Four 5 mm leads run through the hollow drive of a robot's forearm, and this part keeps them off the drive's inner bore, which spins at up to 2,500 rpm. Measured from the front face of the web inside the forearm's hub, the web has a 24.1 mm bore from 0 to 14.5 mm, and the spinning bore, 27 mm wide, runs from 17 to 117 mm. The part is held in the hub alone and turns with it, 180° each way; a plastic bush with a 17 mm bore pushes 6 mm into a 21 mm hole at each of its ends, with a collar 24 mm across and 3 mm thick outside. It carries only the leads' light side pull, in a dry room, and 300 are needed a year.

A plain tube does this job, so I saw it from drawn 6061-T6, 24 mm outside and 21 mm inside, and deburr it by tumbling. Nothing needs turning: the outside slips into the 24.1 mm hub bore and is bonded there over 14.5 mm, and the inside takes the bushes as drawn.

The 1.5 mm wall leaves 1.5 mm all round to the spinning bore. Four 5 mm leads bundle to 5 × (1 + √2) = 12.1 mm, which passes the 17 mm bushes easily.

The length is 115 mm. The front end is flush with the web's face. The rear end stops 2 mm inside the spinning bore, and the bush's 3 mm collar then stands 1 mm out of it, so the leads bend over plastic and not over a turning edge.

About 100 mm hangs free beyond the hub. The tube weighs only 106 mm² × 115 mm × 2.7 g/cm³ = 33 g, so one bonded end is enough.

CAD program (build123d, mm):

```python
"""Guide tube. The front face of the hub's web lies at z = -209, and +z points to the rear."""

import math
from typing import NamedTuple
from build123d import *

X = Vector(1, 0, 0)
Z = Vector(0, 0, 1)


class Round(NamedTuple):
    """A turned shape along z from start: steps of (diameter, z where it ends), outside and inside."""

    start: float
    outside: list
    inside: list = []


HUB_WEB = -209
GUIDE_TUBE = Round(HUB_WEB, [(24, -94)], [(21, -94)])


def along(way, at=(0, 0, 0), turn=0):
    """Lays a piece's z along one of a link's axes."""
    return Location(Plane(Vector(at), x_dir=Z if abs(way.X) > 0.5 else X, z_dir=way)) * Rot(0, 0, turn)


def outline(points, plane=Plane.XY):
    return Face(Wire.make_polygon([plane.from_local_coords(p) for p in dict.fromkeys(map(tuple, points))]))


def half_section(points):
    return outline(points, Plane.XZ)


def post(centre, way, d, high, taper=0.0, mode=Mode.ADD):
    """A round boss or pocket from centre along way."""
    revolve(Plane(along(way, centre)).location * half_section([(0, 0), (d / 2, 0), (d / 2 - high * math.tan(math.radians(taper)), high), (0, high)]), Axis(centre, way), mode=mode)


with BuildPart() as tube:
    post((0, 0, GUIDE_TUBE.start), Z, GUIDE_TUBE.outside[0][0], GUIDE_TUBE.outside[0][1] - GUIDE_TUBE.start)
    post((0, 0, GUIDE_TUBE.start), Z, GUIDE_TUBE.inside[0][0], GUIDE_TUBE.inside[0][1] - GUIDE_TUBE.start, mode=Mode.SUBTRACT)

result = tube.part
```
